Design the visible surround for a sloping touchscreen on top of a laboratory instrument. Datum: case top z 0, its middle x 0, front face y 0 (mm).

The touch film's centre lies at y 143.8, z 23.3, and rises 12.5° to the rear. The live area is 129.6 wide and 97.4 along the slope. Nothing hard may press the film within 4.5 of it. A 3 thick foam frame lies on the film, 4.5 to 9 outside the live area, and wants squeezing to 2.

M3 screws come up through the case top at (±128, 80) and (±88, 150). Below the front edge stand two bowed covers: x -142 to 38, bulging to y -10, and x 39.5 to 134.5, bulging to y -16. The left one swings open 2 below the case top. A pen 8 in diameter and 154 long needs a place at the right.

Expect wiped-on disinfectant and 1,000 pieces a year. Flame rating V0.

Screen frame, front brow and pen rest are one ABS V0 injection moulding with 2.5 mm walls, since the curved form would otherwise need several joined pieces.

The mould parts at the foot and opens straight up. The window is therefore an upright shaft, although the screen slopes. At its foot it measures about 132 mm across and 101.4 mm along the slope, just outside the live area, and it widens upward. Its wall ends 2 mm above the film, so it never touches.

A separate rib, 6 to 7.5 mm outside the live area, squeezes the foam to 2 mm. That seals the screen away from the sensitive zone.

The brow follows both bowed covers in two arcs that meet in a notch. The pen lies in a trough with a short cradle at the rear; the core reaches up under the cradle, so no slide is needed. By itself that recess would thin the bezel's side wall from 2.5 mm to 2 mm just below the cradle and to 0.9 mm at the foot, where ABS wants about 1.2 mm to fill well. Along the recess the wall's inside therefore stands 1 mm further in at the foot, which leaves 1.9 mm there and 2.6 mm just below the cradle. Four 8 mm bosses have 4 mm holes for brass inserts.

CAD program (CadQuery, mm):

```python
"""Screen housing."""

import math
import cadquery as cq

DRAFT = 0.6
SHUT_OFF = 3  # lean of the edges along which the halves of a mould shut on each other
CORNER = 1  # inside radius where the walls of a moulding meet
INSERT_HOLE = 4
WALL, BROW_H, BROW_RISE, BROW_REAR, BROW_DRAFT = 2.5, 7.5, 2.2, 97, 2  # the brow's height is at the bezel's foot
BROW_FRONT = [(-144, -1), (-58, -7), (39, 1.5), (91, -9), (144, 2)]  # left corner, bow, notch, bow, right corner
BROW_SIDE = (147.5, 60), 146  # widest point, and half the width at the rear
BEZEL_HALF, BEZEL_Y, BEZEL_REAR, BEZEL_BOW, CROWN, SLOPE = 99, 50, 208, 3, 2.5, 12.5
LIVE_AREA, WINDOW_MARGIN = (129.6, 97.4), (1.2, 2)  # of the 6.4 inch display; the opening lies so far outside it, across and along the slope
REVEAL, REVEAL_WALL = 2.9, 1.8  # the opening's wall ends 2 above the touch film
GASKET_RIB_MARGINS = (6, 7.5)
PEN_Y = 55
PEN_D = 8
PEN_REST_X, PEN_TROUGH_X, PEN_CLIP_Y = 112.5, (99.1, 109.5), (187, 202)
CLIP_RELIEF_X, CLIP_RELIEF_FLARE = BEZEL_HALF - 1.6, 2  # the recess under the clip is so much wider on each side at its foot
CLIP_BACKING = 1  # along that recess the side wall is so much thicker on its inside, at the foot
HOUSING_SCREWS = [(x * s, y) for x, y in ((128, 80), (88, 150)) for s in (-1, 1)]
DISPLAY_S = (36, 154)


def about(middle, size):
    return middle - size / 2, middle + size / 2


def inset(span, by):
    return span[0] + by, span[1] - by


def polar(length, angle, start=(0, 0)):
    return start[0] + length * math.cos(math.radians(angle)), start[1] + length * math.sin(math.radians(angle))


def narrowing(depth, angle=DRAFT):
    return abs(depth) * math.tan(math.radians(angle))


def drafted(x, y, z, depth, angle=DRAFT, r=0):
    """A prism that narrows away from its rectangle at this height."""
    if angle < 0:  # drawn from its wide end
        grow = narrowing(depth, -angle)
        return drafted(inset(x, -grow), inset(y, -grow), z + depth, -depth, -angle, r + grow if r else 0)
    sketch = cq.Sketch().rect(x[1] - x[0], y[1] - y[0])
    if r:
        sketch = sketch.vertices().fillet(r).reset()
    return cq.Workplane(origin=(sum(x) / 2, sum(y) / 2, z)).placeSketch(sketch).extrude(depth, taper=angle)


def slope(lift=0):
    """The plane through the side edges of the bezel, lifted along its normal."""
    return cq.Plane((0, *polar(lift, 90 + SLOPE, (BEZEL_Y, BROW_H))), (1, 0, 0), (0, *polar(1, 90 + SLOPE)))


def under(plane):
    return cq.Workplane(plane).center(0, 100).rect(400, 500).extrude(-100)


def below(lift):
    return under(slope(lift))


def circle_through(points, inward):
    """Centre and radius of the circle through three points, made smaller by so much."""
    arc = cq.Edge.makeThreePointArc(*(cq.Vector(x, y, 0) for x, y in points))
    return arc.arcCenter(), arc.radius() - inward


def crossing(first, second, near):
    """The point, of the two where these circles cross, that lies nearest to another."""
    (a, r), (b, s) = first, second
    distance, way = (b - a).Length, (b - a).normalized()
    along = (r**2 - s**2 + distance**2) / (2 * distance)
    aside = math.sqrt(r**2 - along**2)
    points = [a + way * along + cq.Vector(-way.y, way.x, 0) * h for h in (aside, -aside)]
    return min(points, key=lambda p: (p - cq.Vector(*near, 0)).Length)


def brow_outline(inward, corner_r, notch_r):
    """The brow's outline, so far inside its outer edge at the foot."""
    left, bow_left, notch, bow_right, right = BROW_FRONT
    (wide, wide_y), rear = BROW_SIDE
    front_left = circle_through((left, bow_left, notch), inward)
    front_right = circle_through((notch, bow_right, right), inward)
    side_right = circle_through((right, (wide, wide_y), (rear, BROW_REAR)), inward)
    side_left = circle_through(((-rear, BROW_REAR), (-wide, wide_y), left), inward)

    y = BROW_REAR - inward
    a = crossing(side_left, front_left, left)
    b = crossing(front_left, front_right, notch)
    c = crossing(front_right, side_right, right)
    d = crossing_rear(side_right, y, 1)
    e = crossing_rear(side_left, y, -1)

    def middle(circle, start, end):
        centre, radius = circle
        p = centre + ((start + end) * 0.5 - centre).normalized() * radius
        return p.x, p.y

    wire = (
        cq.Workplane()
        .moveTo(a.x, a.y)
        .threePointArc(middle(front_left, a, b), (b.x, b.y))
        .threePointArc(middle(front_right, b, c), (c.x, c.y))
        .threePointArc(middle(side_right, c, d), (d.x, d.y))
        .lineTo(e.x, e.y)
        .threePointArc(middle(side_left, e, a), (a.x, a.y))
        .close()
        .val()
    )

    def from_notch(vertex):
        return (vertex.Center() - b).Length

    face = cq.Face.makeFromWires(wire)
    face = face.fillet2D(corner_r, sorted(face.Vertices(), key=from_notch)[1:])
    face = face.fillet2D(notch_r, [min(face.Vertices(), key=from_notch)])
    return face.outerWire()


def crossing_rear(circle, y, side):
    centre, radius = circle
    return cq.Vector(centre.x + side * math.sqrt(radius**2 - (y - centre.y) ** 2), y, 0)


def housing_form(wall):
    """Brow, bezel and pen rest as one solid: the outside, or the room inside a wall."""
    r, height = 1.5 * CORNER if wall else 3.5, 2 * BROW_H
    lean = narrowing(height, BROW_DRAFT)
    foot = brow_outline(wall, r, r)
    top = brow_outline(wall + lean, r - lean, r + lean).moved(cq.Location((0, 0, height)))
    brow = (
        cq.Workplane(obj=cq.Solid.makeLoft([foot, top], True))
        .intersect(under(cq.Plane((0, BEZEL_Y, BROW_H - wall), (1, 0, 0), (0, *polar(1, 90 + BROW_RISE)))))
        .faces(">Z")
        .edges()
        .fillet(CORNER if wall else 1.2)
    )

    half, end = BEZEL_HALF - wall, BEZEL_REAR - wall
    bow_r = (half**2 + BEZEL_BOW**2) / (2 * BEZEL_BOW)
    bow = cq.Solid.makeCone(bow_r, bow_r - narrowing(60, 1.5), 60, cq.Vector(0, end + BEZEL_BOW - bow_r, 0))
    radius = (BEZEL_HALF**2 + CROWN**2) / (2 * CROWN)
    crown_start = slope(CROWN - radius).toWorldCoords((0, -100, 0))
    crown = cq.Workplane(cq.Plane(crown_start, (1, 0, 0), slope().yDir)).circle(radius - wall).extrude(400)
    wedge = (
        drafted((-half, half), (BEZEL_Y - 15, end + 20), 0, 60, 1.5)
        .intersect(cq.Workplane(obj=bow))
        .intersect(crown)
    )
    if wall:  # all edges of the room are rounded but those in the plane of its rim
        wedge = wedge.edges().filter(lambda e: e.Center().z > 0.01).fillet(CORNER)

    rest = drafted((BEZEL_HALF - 8, PEN_REST_X - wall), inset((PEN_Y - 4, BROW_REAR - 5), wall), 0, 40, 1)
    trough = drafted(inset(PEN_TROUGH_X, -wall), (PEN_Y - 1.2 - wall, BROW_REAR + 3), 30, -30, r=2)
    return (
        brow.union(wedge)
        .union(rest.intersect(below(-wall)))
        .cut(trough.cut(below(-PEN_D / 2 - wall)))
    )


def round_live_area(across, along):
    """The spans, across and along the slope, of a frame that lies so far outside the display's live area."""
    return about(0, LIVE_AREA[0] + 2 * across), about(sum(DISPLAY_S) / 2, LIVE_AREA[1] + 2 * along)


def screen_shaft(across, along, flare, r):
    """An upright prism that stands on such a frame at the reveal's foot, and widens upward by this angle."""
    x, s = round_live_area(across, along)
    near, far = (slope(-REVEAL).toWorldCoords((0, at, 0)) for at in s)
    return drafted(x, (near.y, far.y), near.z - 1, 40, -flare, r)


def screen_opening():
    return screen_shaft(*WINDOW_MARGIN, 1, 2)


def clip_relief():
    """The room under the pen's rear clip; the core stands in it, and forms the wall there."""
    flare = drafted(
        (BEZEL_HALF - 10, PEN_REST_X + CLIP_RELIEF_FLARE), inset(PEN_CLIP_Y, -CLIP_RELIEF_FLARE), 0, 45, SHUT_OFF
    )
    beside = drafted((CLIP_RELIEF_X, PEN_REST_X + 10), inset(PEN_CLIP_Y, -10), 0, 45)
    return flare.intersect(beside).intersect(below(-PEN_D / 2 - WALL))


def clip_backing():
    """What the room inside gives up to the side wall along that recess, as far as the rear wall; it widens upward, so that the core draws out."""
    x, y = (BEZEL_HALF - WALL - CLIP_BACKING, BEZEL_HALF), (PEN_CLIP_Y[0] - CLIP_RELIEF_FLARE - 2, BEZEL_REAR)
    return drafted(x, y, 0, 45, -DRAFT)


seat, clip = -PEN_D / 2, PEN_CLIP_Y
housing = housing_form(0).cut(housing_form(WALL).cut(clip_backing()))

reveal = screen_shaft(*(margin + REVEAL_WALL for margin in WINDOW_MARGIN), 1, 2 + REVEAL_WALL)
inner, outer = GASKET_RIB_MARGINS
rib = screen_shaft(outer, outer, DRAFT, outer - 2).cut(screen_shaft(inner, inner, -DRAFT, inner - 2))  # squeezes the gasket by a third
mid_wall = housing_form(WALL / 2)
for wall in (reveal, rib):
    housing = housing.union(wall.intersect(mid_wall).cut(below(-REVEAL)))
housing = housing.cut(screen_opening())

rear_clip = drafted((BEZEL_HALF - 2.5, PEN_REST_X), clip, 0, 60).intersect(below(0)).cut(below(seat - WALL))  # rear pen clip
housing = (
    housing.union(rear_clip)
    .cut(drafted(PEN_TROUGH_X, inset(clip, -2), 45, -45).cut(below(seat)))
    .cut(clip_relief())
)

for x, y in HOUSING_SCREWS:
    high = BROW_H + (y - BEZEL_Y) * math.tan(math.radians(BROW_RISE if abs(x) > BEZEL_HALF else SLOPE))
    foot = cq.Vector(x, y, 0)
    boss = cq.Solid.makeCone(4 - narrowing(high - 1.5), 4, high - 1.5, foot)
    hole = cq.Solid.makeCone(INSERT_HOLE / 2, INSERT_HOLE / 2 - narrowing(high - WALL), high - WALL, foot)
    housing = housing.union(cq.Workplane(obj=boss)).cut(cq.Workplane(obj=hole))

result = housing
```
